Power transistors in a battery charger have live metal backs, and the heat sink under them is earthed. Something must keep the two apart and still let the heat through.

- One row has three transistors, each 15.9 mm wide and 21 mm long, side by side at 17 mm pitch.
- Each is held by an M3 screw, 6.2 mm from its upper end, which goes on into the heat sink. The transistor's plastic moulding lines the hole and keeps the screw off the live metal.
- The row lies on a milled land 49 × 21 mm, 0.5 mm proud and centred under the transistors.
- The charging limit can be set up to 17 V. Allow at least 1 mm of insulation beyond the transistors' edges.
- The screws press the stack together for years, in a closed housing that gets warm.
- Two rows in each turbine make 6,000 a year.

One pad serves a whole row, so there is a single piece to place in place of three, and no gap between neighbours. It is die cut from a roll of heat-conducting silicone on glass cloth. The silicone is soft enough to fill the small unevenness of both faces, and the cloth keeps it from creeping out under the screws' pressure.

Heat has to cross the full thickness, so the pad is only 0.3 mm thick.

It measures 53 × 25 mm. The three transistors together cover 49.9 × 21 mm, which leaves about 1.5 mm at the ends of the row and 2 mm along its sides. The pad also hangs 2 mm over the land all round, so a slight shift in assembly doesn't bare the metal.

Three 3.2 mm holes at 17 mm pitch let the M3 screws through. With 0.1 mm of play a side they also keep the pad in place once the screws are in.

CAD program (FreeCAD, mm):

```python
"""Thermal pad."""

import FreeCAD as App
import Part
from FreeCAD import Vector

THERMAL_PAD = (53, 25, 0.3)
THERMAL_PAD_CORNER = 2
THERMAL_PAD_HOLE = 3.2
BRIDGE_Y = -4
BRIDGE_PITCH = 17
DEVICE = (15.9, 21, 5, 6.2)  # TO-247: wide, long, thick, hole from the end
DEVICE_MIDDLE = DEVICE[3] - DEVICE[1] / 2
COLUMNS = [BRIDGE_Y + k * BRIDGE_PITCH for k in (-1, 0, 1)]

# It keeps the live backs of three FETs off the earthed heat sink
width, length, thickness = THERMAL_PAD
pad = Part.makeBox(width, length, thickness,
                   Vector(-width / 2, DEVICE_MIDDLE - length / 2, 0))
corners = [e for e in pad.Edges if abs(e.Length - thickness) < 1e-6]
pad = pad.makeFillet(THERMAL_PAD_CORNER, corners)

for i in range(len(COLUMNS)):
    x = (i - (len(COLUMNS) - 1) / 2) * BRIDGE_PITCH
    pad = pad.cut(Part.makeCylinder(THERMAL_PAD_HOLE / 2, thickness + 2, Vector(x, 0, -1)))

result = pad
Part.show(result)
```
